I need the upper long edge of a field robot's box frame. Take the middle of its length as datum. Four upright posts of 25 mm square tube stand under it at ±157 and ±560 mm, and it is welded to their tops. The deck's underside lies 28 mm above those tops. In between goes a sponge strip, 18 wide and 4.5 thick, which should be squeezed by about a third. Cross members of 25 mm square tube butt against its inner face at both ends. The frame is 1,197 mm long outside, and wall sheets later cover its sides and ends. People lean on the deck when they set the robot up: allow 800 N between two posts. It works outdoors, in rain and fertilizer dust. We need 60 a year.

The gap settles the height. With 28 mm from post to deck and the sponge squeezed to 3, the rail is 25 high. A 25 mm square tube also matches the posts, so the outer faces lie flush for the wall sheets, and its top is wide enough for the 18 mm strip.

The longest span is 403 mm. A load of 800 N in its middle gives 800 x 0.403 / 4 = 81 N m. With a 2 mm wall and rounded corners the section has 1,230 mm³, so the stress is 66 MPa, well inside S235.

I run it the full 1,197 mm and let the cross members butt against it. Both ends are then plain square cuts, and the end sheets cover the open tube. It has no holes: the deck only presses on it through the sponge. So it is sawn from stock, welded in, and powder coated with the frame.

CAD program (OpenSCAD, mm):

```openscad
// Top side rail.

$fn = 96;

SHEET = 1.5;
BODY_L = 1200;
FRAME_X = BODY_L / 2 - SHEET;
TUBE = 25;
TUBE_WALL = 2;

module rounded_rectangle(w, h, r) {
    offset(r = r)
        square([w - 2 * r, h - 2 * r], center = true);
}

// A hollow section along x, centred on the origin.
module tube(length, w, h, wall = TUBE_WALL) {
    rotate([90, 0, 90])
        linear_extrude(height = length, center = true)
            difference() {
                rounded_rectangle(w, h, 1.5 * wall);
                rounded_rectangle(w - 2 * wall, h - 2 * wall, wall / 2);
            }
}

tube(2 * FRAME_X, TUBE, TUBE);
```
